Please design the cross member that ties the helicopter's two lower frame rails together above each landing-gear arch. The rails are steel tubes, 38 mm outside, parallel and level, with their axes 614 mm apart. The member meets both at right angles, axis to axis.

The arch hangs from plates under each rail. They stand 19 mm from the member's axis on one side and 25 mm on the other, so stay between them. When the aircraft lands sliding sideways, the arch pushes each rail with 1.4 kN at a bolt 45 mm below the rail's axis, and tries to roll it. Your part must stop that. The frame is welded, then painted, and lives outdoors. Quantity: 80 a year.

Each rail is rolled by 1.4 kN × 45 mm = 63 N m, which the member resists in bending at its ends. A round tube does this equally well in every direction, and 35 mm is about the largest that passes between the arch's plates.

With a wall of 1.2 mm the section modulus is 1,041 mm³, so the stress is 61 MPa. S355 yields at 355, which leaves plenty for the weld and for a harder landing.

The tube is sawn, and each end is notched with a 38 mm hole saw at right angles, so that it fits closely round the rail for welding. There are no other holes. The notches are centred 614 mm apart, and so set the frame's width in the jig.

CAD program (FreeCAD, mm):

```python
"""Floor tube."""

import FreeCAD as App
import Part
from FreeCAD import Vector

FLOOR_Y = 307
LOWER_D = 38
FLOOR_TUBE_D = 35
LIGHT_WALL = 1.2

length = 2 * FLOOR_Y


def notch_hole(z, way, d):
    """The hole saw's cut that fits a tube's end to its neighbour."""
    return Part.makeCylinder(d / 2, 5 * d, Vector(0, 0, z) - way * (2.5 * d), way)


outer = Part.makeCylinder(FLOOR_TUBE_D / 2, length)
inner = Part.makeCylinder(FLOOR_TUBE_D / 2 - LIGHT_WALL, length)
piece = outer.cut(inner)

# The saws point opposite ways, so that their seams lie beyond the tube's ends
piece = piece.cut(notch_hole(0, Vector(-1, 0, 0), LOWER_D))
piece = piece.cut(notch_hole(length, Vector(1, 0, 0), LOWER_D))

result = piece
Part.show(result)
```
